Job: the pivot at the foot of the hydraulic cylinder that tips a harvester's grape hopper.

The cylinder ends in a cross tube 76 mm wide with a 40.1 mm bore. It stands between two lugs on the frame, each 12 mm thick with a 40.4 mm bore, whose facing sides are 78 mm apart. Measured from the lugs' outer faces, there is 31 mm free on the inboard side once the machine is complete, or 40 mm within 30 mm of the pivot's axis. On the outboard side there is 7 mm, or 130 mm within 25 mm of the pivot's axis. The pivot goes in from inboard, before the inboard neighbours are fitted.

At full pressure the cylinder pushes with 106 kN. It swings by some 7 deg during each tip. The lugs must not be drawn together. Expect juice, mud and hosing. Yearly need: 600.

The pin works in double shear and bends between the lugs. At 39.96 mm it slips into the 40.1 mm tube. Shear is 53,000 / 1,254 = 42 MPa. Bending is 53 kN x (45 - 19) mm = 1.38 kN m, or 220 MPa. Mild steel would leave little margin, so I turn it from 42CrMo4, which yields at about 650 MPa in this size, and zinc it.

A head 52 mm across and 10 mm thick bears on the inboard lug and fits the 40 mm there. The shank is 102.2 mm long, while lugs and gap add up to 102. A washer and lock nut on the M24 end therefore tighten against the shank's own shoulder. The lugs keep 0.2 mm of play and are not drawn together. The thread ends in a 4 mm relief at that shoulder. The threaded end reaches 38 mm past the shank, on the side with more room.

The pin slips into its bores, so with a plain round head it would turn along with the lock nut before the nut is tight. The head therefore has two flats, 46 mm apart, for a spanner. At the middle of each flat, 23 - 20.2 = 2.8 mm of the head still bears on the lug. The joint also needs grease, as the tube swings on the pin under 106,000 / (39.96 x 76) = 35 MPa, in juice that eats zinc. As drawn, neither the pin nor the tube has a way in for it. I leave the pin without a grease hole, so the cylinder must come with an M8 grease nipple in its cross tube, and I ask its designer to set it square to the barrel and facing up. The pin does not press there, and a grease gun can reach it. On the side away from the barrel, the frame's beam leaves only 58 mm, too little for the gun.

The model, in CadQuery:

```python
"""Tipping foot pin."""

import cadquery as cq

PIN = 40
PIN_THREAD = 24
PIN_HEAD = 10
HEAD_FLATS = 46  # across the head's two flats, for the spanner that holds the pin
END_PLAY = 0.2
CHEEK = 12
TIP_FORK = 78

TIP_FOOT_GRIP = TIP_FORK + 2 * CHEEK + END_PLAY
diameter = PIN
grip = TIP_FOOT_GRIP
thread = PIN_THREAD

r, t, head, tip = diameter / 2 - 0.02, thread / 2, diameter / 2 + 6, grip + 1.6 * thread

profile = [
    (0, -PIN_HEAD),
    (head - 1, -PIN_HEAD),
    (head, 1 - PIN_HEAD),
    (head, 0),
    (r, 0),
    (r, grip - 1),
    (r - 1, grip),
    (t - thread / 10, grip),
    (t - thread / 10, grip + 4),
    (t, grip + 4),
    (t, tip - 2),
    (t - 2, tip),
    (0, tip),
]
part = cq.Workplane("XZ").polyline(profile).close().revolve(360, (0, 0, 0), (0, 1, 0))

flats = (
    cq.Workplane("XY", origin=(0, 0, -PIN_HEAD))
    .pushPoints([(-HEAD_FLATS, 0), (HEAD_FLATS, 0)])
    .rect(HEAD_FLATS, 2 * head)
    .extrude(PIN_HEAD)
)

result = part.cut(flats)
```
